- Carries 2000 A from a breaker pole's fixed contact to the plug-in jaw behind it. One in each pole.
- Datum: x from the pole's middle, y from the cradle's front when connected, z from the bar's axis.
- Front: two contact pads, 35.4 x 16 x 3 mm, centred at x = ±30.1, with their faces at y = 229. An arc runner 30 mm wide has its foot on top, back to y = 238.
- Rear: sixteen sprung fingers grip faces 20 mm apart at y = 309 to 315, over a width of 88.5 mm. The fixed terminal starts at y = 327.
- Two moulded half shells close on the bar from the sides and hold it, back to y = 289.
- Poles are 126 mm apart; two moulded walls and air must fit between neighbouring bars.
- Forces: 1,000 N rearward from the closed contacts; 900 / 6 = 150 N from the jaw when racking.
- Heat is limited to 400 W for the whole breaker.
- 12,000 a year.

The section settles the heat. At 96 x 20 mm, 2000 A gives 1.0 A/mm², and the 90 mm bar loses 2000² x 0.0175 x 0.09 / 1,920 = 3.3 W. Half the thickness would double that.

The width of 96 mm just holds the two pads, whose outer edges are at 47.8 mm, and leaves 30 mm to the next phase for walls and air.

The closed contacts push the bar back with 1,000 N, and the jaw pushes it forward during racking. A round-ended notch in each side, 6 mm wide and 4 mm deep, takes a key of the shell and holds it both ways without screws. The pressure on the keys is about 1,000 / (2 x 4 x 20) = 6 MPa. Across the notches 88 x 20 mm remain, still only 1.1 A/mm².

The rear end stops 5 mm before the terminal and has 3 mm chamfers above and below, which spread the fingers. The bar is sawn from flat copper, milled in two set-ups and silver plated for the sliding contact.

CAD program (CadQuery, mm):

```python
"""Upper bar."""

import cadquery as cq

SIDES = (-1, 1)
BAR_T = 20
BAR_W = 96
BAR_END = 322
BAR_KEY = (277, 283, 4)
UPPER_FRONT = 232

front = UPPER_FRONT

key_front, key_back, key = BAR_KEY
key_inner = BAR_W / 2 - key
key_outer = BAR_W

bar = (
    cq.Workplane("XY", origin=(0, (front + BAR_END) / 2, 0))
    .box(BAR_W, BAR_END - front, BAR_T)
    .faces(">Y")
    .edges("|X")
    .chamfer(3)  # leads into the jaws
)

keyways = (
    cq.Workplane("XY")
    .pushPoints([(s * (key_inner + key_outer) / 2, (key_front + key_back) / 2) for s in SIDES])
    .slot2D(key_outer - key_inner, key_back - key_front)
    .extrude(BAR_T / 2, both=True)
)

result = bar.cut(keyways)
```
